Beneath each rotor motor of a spraying drone sits a speed controller that needs a housing against spray and knocks, but also cooling air.

Datum: arm axis (x outward, z up) under the motor's axis. The front arms fall outward by 4.5 degrees; the rear arms rise by as much.

- Arm tube, 50 mm, enters from the inboard side.
- Motor flange above: underside z 29, 104 mm wide.
- Controller: x -54 to 46, 60 mm wide, underside z -58. Its cooling fins fill 84 x 32 mm about x -6 and hang 15 mm lower, into the rotor's wash.
- Cables reach x 66.
- Four M4 screws from below at x -46 and 20, y ±22, clamp housing and controller. On the two rear arms a 0.8 kg atomizer hangs on the same screws, and its 4.5 mm lead goes down through the floor near x 53.
- A signal light, 50 x 32 mm, faces outward, centred at z -12: two M3 screws 40 mm apart, and a lead between them.
- Water must run out.
- 800 a year, with little to spend on tooling.

I make it an open tub, moulded in PA6-GF30, which stays stiff when warm and is tough enough for knocks. The wall is 2 mm.

The floor lies directly under the controller, so the four screws clamp it flat and anything hung below loads the screws, not the walls. A window of 88 x 35 mm lets the fins out into the wash. An 8 mm hole at x 52 drains the tub on the front arms, and passes the atomizer's lead on the rear ones. But on the rear arms this end is the high one: with this hole alone, and but for what seeps out under the controller, water would stand about 8 mm deep at the inboard end. So a second 8 mm hole, at x -59, y 0, drains that end. It takes in the lowest line of the tilted floor, at x -55, and stays 1 mm clear of the controller.

The rim stands at z 28.5, half a millimetre under the motor flange, which covers the middle of the tub. At the rim the tub runs from x -74 to 82, clear of the cables, and is 106 mm wide.

All walls lean, by 3 degrees inboard, 6 at the sides and 8 at the nose, so the tub leaves the tool easily. The slot for the arm tube is open to the rim for the same reason. Only the light's three holes lie across the draw; they are drilled in a jig, which saves a slide.

The part in FreeCAD (millimetres):

```python
"""Motor pod."""

import math

import FreeCAD as App
import Part
from FreeCAD import Vector


def sin(degrees):
    return math.sin(math.radians(degrees))


def cos(degrees):
    return math.cos(math.radians(degrees))


def tan(degrees):
    return math.tan(math.radians(degrees))


def both(points):
    """The points and their mirror images across the first axis."""
    return [(a, side * b) for a, b in points for side in (1, -1)]


CLEAR = {2: 2.4, 3: 3.4, 4: 4.5, 5: 5.5, 6: 6.6, 8: 9}
TUBE_D = 50
ESC_SCREWS = both([(-46, 22), (20, 22)])
ESC_FLOOR = -58
POD_WALL, POD_RIM, POD_ROUND, POD_NOSE, POD_NOSE_DRAFT, LIGHT_Z, LIGHT_SCREW, DRAIN = 2, 28.5, 16, 82, 8, -12, 20, (52, 6)
FINS = 7
FIN = (84, 2, 15)
FIN_PITCH = 5
FIN_X = -6
POD_FLOOR = ESC_FLOOR - POD_WALL
POD = [((0, 0, POD_FLOOR), 0, -90), ((0, 0, 80), 0, 90), ((-74, 0, POD_RIM), 180, -3), ((POD_NOSE, 0, POD_RIM), 0, -POD_NOSE_DRAFT), ((0, 53, POD_RIM), 90, -6)]
LIGHT = Vector(POD_NOSE - (POD_RIM - LIGHT_Z) * tan(POD_NOSE_DRAFT), 0, LIGHT_Z)
LIGHT_DIR = Vector(cos(POD_NOSE_DRAFT), 0, -sin(POD_NOSE_DRAFT))
LIGHT_HOLE = 9
INBOARD_DRAIN = (-59, 0)  # the low end on the rear arms


def facet(at, turn, rise):
    """A placement on the facet, its Z pointing out of the body."""
    normal = Vector(cos(rise) * cos(turn), cos(rise) * sin(turn), sin(rise))
    return App.Placement(Vector(*at), App.Rotation(Vector(0, 0, 1), normal))


def faceted(facets, radius, inset=0):
    """The convex body within the facets, its edges rounded; inset gives the room inside a wall."""
    body = Part.makeBox(400, 400, 400, Vector(-200, -200, -200))
    for (x, y, z), turn, rise in facets:
        for side in (1, -1) if turn % 180 else (1,):
            outside = Part.makeBox(1000, 1000, 1000, Vector(-500, -500, -radius))
            outside.Placement = facet((x, side * y, z), side * turn, rise)
            body = body.cut(outside)
    rounded = body.Solids[0].makeOffsetShape(radius - inset, 1e-4, join=0)
    return Part.makeSolid(rounded.Shells[0])


def pod_notch():
    """The tube enters through this slot in the pod's wall."""
    r = TUBE_D / 2 + 0.6
    x, top = -60, POD_RIM + 12
    right, left = Vector(x, r, 0), Vector(x, -r, 0)
    top_right, top_left = Vector(x, r + 1.5, top), Vector(x, -r - 1.5, top)
    wire = Part.Wire([
        Part.Arc(right, Vector(x, 0, -r), left).toShape(),
        Part.LineSegment(left, top_left).toShape(),
        Part.LineSegment(top_left, top_right).toShape(),
        Part.LineSegment(top_right, right).toShape(),
    ])
    return Part.Face(wire).extrude(Vector(-70, 0, 0))


def pod_openings():
    """Screw holes, two drains and the fins' window in the floor."""
    z, height = POD_FLOOR - 1, POD_WALL + 6  # the floor curves up at the inboard drain
    length, width = FIN[0] + 4, (FINS - 1) * FIN_PITCH + FIN[1] + 3
    window = Part.makeBox(length, width, height, Vector(FIN_X - length / 2, -width / 2, z))
    window = window.makeFillet(2, [e for e in window.Edges if e.BoundBox.ZLength > height / 2])
    circles = [(8, DRAIN), (8, INBOARD_DRAIN), *((CLEAR[4], p) for p in ESC_SCREWS)]
    return [window, *(Part.makeCylinder(d / 2, height, Vector(x, y, z)) for d, (x, y) in circles)]


def light_hole(d, y):
    """A hole through the nose, square to its face."""
    start = LIGHT + Vector(0, y, 0) - LIGHT_DIR * (POD_WALL + 1)
    return Part.makeCylinder(d / 2, POD_WALL + 2, start, LIGHT_DIR)


skin, room, openings = faceted(POD, POD_ROUND), faceted(POD, POD_ROUND, POD_WALL), [pod_notch(), *pod_openings()]
pod = skin.cut(room)
pod = pod.cut(Part.makeBox(400, 400, 200, Vector(-200, -200, POD_RIM)))
for opening in openings:
    pod = pod.cut(opening)
for d, y in [(CLEAR[3], -LIGHT_SCREW), (CLEAR[3], LIGHT_SCREW), (LIGHT_HOLE, 0)]:
    pod = pod.cut(light_hole(d, y))

result = pod
Part.show(result)
```
